A silicone suction cup needs a rigid mount that a teacher can screw into a robot tool by hand. Take the port's sealing face as datum. Below it are a G1/8 thread 7 mm deep, with a filter at 7.5 mm, and an O-ring in a seat whose mouth is 12.5 mm across. Around it is a recess 19 mm wide and 2 deep in the tool's front face; an air hole in that face comes within 16.8 mm of the axis and must stay open. The cup has an 11 mm bore, 2.8 mm long, that can stretch over 14 mm, and a back 27.2 mm across that wants full support. Air passes through the middle at 2 L/min and 55 kPa of vacuum. The cup pulls with 10.4 N, and a collision can push the mount sideways with 100 N, 6 mm above the datum. 1,500 are made a year.

Nearly everything on this mount is round, so it is turned from 6061-T6 bar and anodised clear.

A disc 31 mm across supports the cup's back and gives fingers a rim to turn, yet leaves the air hole open. Its 18 mm neck enters the recess, covers the O-ring's 12.5 mm mouth, and holds the disc 0.6 mm off the tool's face.

The spigot is 5.5 mm long, clear of the filter. Its weakest section is the thread relief, 8.3 mm across with a 5 mm air bore. With no help from the shoulder, the collision gives 100 N x 7.5 mm / 48.7 mm³ = 15 MPa there, far below the alloy's yield.

The cup snaps over a 14 mm bead on an 11.6 mm nipple. The nipple is 2.4 mm long against the cup's 2.8, so the rubber is squeezed and seals. For a holder that sticks, there is an 8 mm hex socket in the nipple and a 1.5 mm tommy hole in the rim.

CAD program (CadQuery, mm):

```python
"""Cup holder."""

import math

import cadquery as cq

PORT_D = 9.728
SPIGOT_LONG, SPIGOT_RELIEF, SPIGOT_RELIEF_D = 5.5, 1.5, 8.3  # G1/8 male, short as on air fittings: its four turns bear 9 kN, a hand draws 1.5
HOLDER_NECK_D, HOLDER_NECK = 18, 2.6
HOLDER_D, HOLDER_FRONT = 31, 8
NIPPLE_D, NIPPLE_NECK, BEAD_D, BEAD_H = 11.6, 2.4, 14, 1.8
HOLDER_KEY, KEY_PLAY, HOLDER_KEY_DEEP, HOLDER_PILOT_DEEP, AIR_BORE = 8, 0.04, 4.5, 7, 5
TOMMY_D = 1.5
TOMMY_DEEP = 3


def spigot():
    """Outline of a G1/8 male thread (ISO 228) that ends at a shoulder on z = 0."""
    r, root = PORT_D / 2, SPIGOT_RELIEF_D / 2
    return [(root, -SPIGOT_LONG), (r, -SPIGOT_LONG + r - root), (r, -SPIGOT_RELIEF), (root, -SPIGOT_RELIEF), (root, 0)]


def holder_outline():
    r, bead, top = HOLDER_D / 2, HOLDER_FRONT + NIPPLE_NECK, HOLDER_FRONT + NIPPLE_NECK + BEAD_H
    return spigot() + [(HOLDER_NECK_D / 2 - 0.3, 0), (HOLDER_NECK_D / 2, 0.3), (HOLDER_NECK_D / 2, HOLDER_NECK), (r - 0.3, HOLDER_NECK), (r, HOLDER_NECK + 0.3),
                       (r, HOLDER_FRONT - 0.3), (r - 0.3, HOLDER_FRONT), (NIPPLE_D / 2, HOLDER_FRONT), (NIPPLE_D / 2, bead), (BEAD_D / 2, bead),
                       (BEAD_D / 2, top - 1), (BEAD_D / 2 - 1, top)]


outline = holder_outline()
top = outline[-1][1]
holder = (
    cq.Workplane("XZ")
    .polyline([(AIR_BORE / 2, -SPIGOT_LONG), *outline, (HOLDER_KEY / 2, top), (HOLDER_KEY / 2, top - HOLDER_PILOT_DEEP), (AIR_BORE / 2, top - HOLDER_PILOT_DEEP)])
    .close()
    .revolve(360, (0, 0, 0), (0, 1, 0))
)

# socket for a hex key
socket = (
    cq.Workplane("XY", origin=(0, 0, top))
    .polygon(6, (HOLDER_KEY + KEY_PLAY) / math.cos(math.pi / 6))
    .extrude(-HOLDER_KEY_DEEP)
)

# hole for a tommy bar
tommy_hole = (
    cq.Workplane("YZ", origin=(HOLDER_D / 2, 0, (HOLDER_NECK + HOLDER_FRONT) / 2))
    .circle(TOMMY_D / 2)
    .extrude(-TOMMY_DEEP)
)

result = holder.cut(socket).cut(tommy_hole)
```
